A sleeved bundle of air tubes, 36 mm thick, comes down to a moving gripper and has to be tied there, so that its pull doesn't reach the fittings. It hangs upright with its middle 56 mm in front of the gripper's centreline and 58 mm to the right of the tool shaft, and ends 27 mm above the gripper's flat plate. The plate's front edge is 35 mm from the centreline; two M4 threads lie 22 mm in front of that line, 24 mm apart and centred on the bundle. A slot for tubes begins 15 mm in front of the line, and a clamp block reaches 32.5 mm to the right of the shaft. Allow 20 N in any direction at the tie. The gripper works in dry air, and 1,000 brackets are needed a year.

An angle gives the bundle an upright face to lie against and a foot for the two screws, so I fold it from 3 mm 5052 sheet, which bends without cracking. It is laser-cut, drilled and anodised, and adds little to the moving mass.

The upright's outer face is 38 mm from the centreline, exactly where the bundle's side lies. It stands 60 mm above the plate. Two slots, 10 x 4 mm and 24 mm apart, take a cable tie 44 mm up, which is 17 mm above the bundle's end. The upper corners are rounded by 4 mm to spare the sleeve.

The width of 45 mm leaves 3 mm to the clamp block. The foot ends 1.5 mm before the tube slot, and its screw heads clear the bend by 6 mm.

With 20 N at the tie the bend sees 20 x 44 = 880 N mm. Over 45 x 3²/6 = 67.5 mm³ that is 13 MPa.

CAD program (CadQuery, mm):

```python
"""Hose bracket, in its place on the gripper.

x and y count from the tool shaft's axis, with the front toward -Y. z counts from the underside of the 10 mm gripper plate,
so the foot stands at z = 10.
"""

import cadquery as cq

CLEAR = {3: 3.4, 4: 4.5, 5: 5.5, 6: 6.6, 8: 9, 10: 11}  # ISO 273 medium


def both(size, middle=0):
    return (middle - size, middle + size)


HOSE_END = (58, -56, 66)  # the bundle's end; its height isn't used here, and counts from 29 mm below the plate
SPINE_W = 70
GRIPPER_T = 10
HOSE_BRACKET_W, HOSE_BRACKET_H, HOSE_BRACKET_T, HOSE_BRACKET_FOOT = 45, 60, 3, 20
HOSE_BRACKET_HOLES = [(x, -22) for x in both(12, HOSE_END[0])]

side, foot, top = -SPINE_W / 2, GRIPPER_T + HOSE_BRACKET_T, GRIPPER_T + HOSE_BRACKET_H
front = side - HOSE_BRACKET_T
foot_end = side - HOSE_BRACKET_T / 2 + HOSE_BRACKET_FOOT

bracket = (
    cq.Workplane("YZ", origin=(HOSE_END[0], 0, 0))
    .polyline([(foot_end, GRIPPER_T), (front, GRIPPER_T), (front, top), (side, top), (side, foot), (foot_end, foot)])
    .close()
    .extrude(HOSE_BRACKET_W / 2, both=True)
)

# the bend, at an inner radius of one thickness
bracket = bracket.edges("|X and <Y and <Z").fillet(2 * HOSE_BRACKET_T)
bracket = bracket.edges(cq.selectors.NearestToPointSelector((HOSE_END[0], side, foot))).fillet(HOSE_BRACKET_T)

bracket = bracket.edges("|Y and >Z").fillet(4)

slots = (  # slots for the cable tie
    cq.Workplane("XZ", origin=(0, side, 0))
    .pushPoints([(x, top - 16) for x in both(12, HOSE_END[0])])
    .slot2D(10, 4, 90)
    .extrude(HOSE_BRACKET_T)
)
bracket = bracket.cut(slots)

holes = (
    cq.Workplane("XY", origin=(0, 0, GRIPPER_T))
    .pushPoints(HOSE_BRACKET_HOLES)
    .circle(CLEAR[4] / 2)
    .extrude(HOSE_BRACKET_T)
)
result = bracket.cut(holes)
```
